A toothed belt, HTD 5M and 9 mm wide, brings a servo motor's torque to the innermost shaft of a robot's forearm, and this is the wheel on that shaft. The motor's wheel has 20 teeth, stands 50 mm away, turns 1:1 with this one and guides the belt's rear edge. Measured rearward from the face of the shaft's end bearing (10 × 19 × 5), the belt's middle is at 8.5 mm and the 10 mm shaft ends at 14. The wheel must locate on the bearing's inner ring; the outer ring's face begins at 16 mm diameter. A 3 × 3 × 12 key, sunk 1.8 mm, is centred 7.5 mm from the shaft's end. A hex key can reach in from the side up to 9 mm from the bearing. It carries 1.85 N·m at 5,000 rpm, clean and dry; 300 a year.

The ratio fixes 20 teeth, so the pitch diameter is 31.8 mm and the belt pulls with 1.85 / 0.0159 = 116 N. Aluminium 6061-T6 bears that easily and keeps the inertia low. It is turned from bar, the bore is reamed, the keyway broached and the grooves milled. Each groove's mouth is rounded to R 0.5, to take the fillets at the root of the belt's teeth.

The toothed part is 11 mm wide for the 9 mm belt. A rim 1.5 mm thick stands on the bearing side only, because the motor's wheel guides the other edge.

A short nose, 15.5 mm across and 1.5 mm long, rests on the inner ring and stays clear of the outer one. The total length of 14 mm ends flush with the shaft.

There is no room for a hub with a screw, so an M4 set screw goes in through a groove, 6 mm from the bearing and within the key's reach. It presses on the shaft key and takes up its play.

The model, in CadQuery:

```python
"""Flange pulley. z = 0 is its rear face, flush with the shaft's end; z runs forward, to the bearing's face at 14."""

import math
import cadquery as cq


def polar(radius, angle):
    return radius * math.cos(math.radians(angle)), radius * math.sin(math.radians(angle))


KEY_W, KEY_WAY = 3, 1.4  # DIN 6885 A: width and depth of the keyway; a set screw presses on the key and takes up its play
BELT_PITCH = 5
PITCH_LINE = 0.57
GROOVE_D = 3.1
GROOVE_DEPTH = 2.2
PULLEY_W = 11
RIM_T = 1.5
TIP_ROUND = 0.5  # each groove's mouth is rounded to take the fillets at the root of an HTD 5M tooth
TEETH = 20
BELT_5_X, BELT_6_X = -20.5, 1.5  # the rear edge of the teeth, measured rearward along the forearm, and not the x of this part
INNER_D = 10
RIM_Z = PULLEY_W + RIM_T
TILT_BOSS = 8
HUB_D = 15.5
HUB_L = BELT_6_X - RIM_Z - BELT_5_X - TILT_BOSS  # its nose lies on the inner ring of the shaft's end bearing, whose face is TILT_BOSS behind BELT_5_X
SCREW_D, SCREW_Z = 4, 8
CHAMFER = 0.3

r = TEETH * BELT_PITCH / math.tau - PITCH_LINE
end = RIM_Z + HUB_L

body = (
    cq.Workplane("XY")
    .circle(r).extrude(PULLEY_W)
    .faces(">Z").workplane().circle(r + 2).extrude(RIM_T)
    .faces(">Z").workplane().circle(HUB_D / 2).extrude(HUB_L)
    .faces(">Z").workplane().hole(INNER_D)
    .faces("<Z or >Z").edges().chamfer(CHAMFER)
)

# The groove on +x: a round floor between two rounded tips
root, apart = r - GROOVE_DEPTH + GROOVE_D / 2, GROOVE_D / 2 + TIP_ROUND
angle = math.degrees(math.acos((root ** 2 + (r - TIP_ROUND) ** 2 - apart ** 2) / (2 * root * (r - TIP_ROUND))))
tip_x, tip_y = polar(r - TIP_ROUND, angle)
flank_angle = math.degrees(math.atan2(-tip_y, root - tip_x))


def on_tip(direction):
    """A point on the rounded tip at the groove's +y side."""
    x, y = polar(TIP_ROUND, direction)
    return tip_x + x, tip_y + y


land, middle, flank = (on_tip(a) for a in (angle, (angle + flank_angle) / 2, flank_angle))
groove = (
    cq.Workplane("XY")
    .moveTo(*land)
    .threePointArc(middle, flank)
    .threePointArc((r - GROOVE_DEPTH, 0), (flank[0], -flank[1]))
    .threePointArc((middle[0], -middle[1]), (land[0], -land[1]))
    .lineTo(r + GROOVE_DEPTH, 0)
    .close()
    .extrude(PULLEY_W)
    .val()
)
grooves = cq.Workplane("XY").polarArray(0, 0, 360, TEETH).eachpoint(lambda loc: groove.moved(loc))

keyway = cq.Workplane("XY").box(INNER_D / 2 + KEY_WAY, KEY_W, end, centered=(False, True, False))
set_screw = cq.Workplane("YZ").center(0, SCREW_Z).circle(SCREW_D / 2).extrude(r + 3)

result = body.cut(grooves).cut(keyway).cut(set_screw)
```
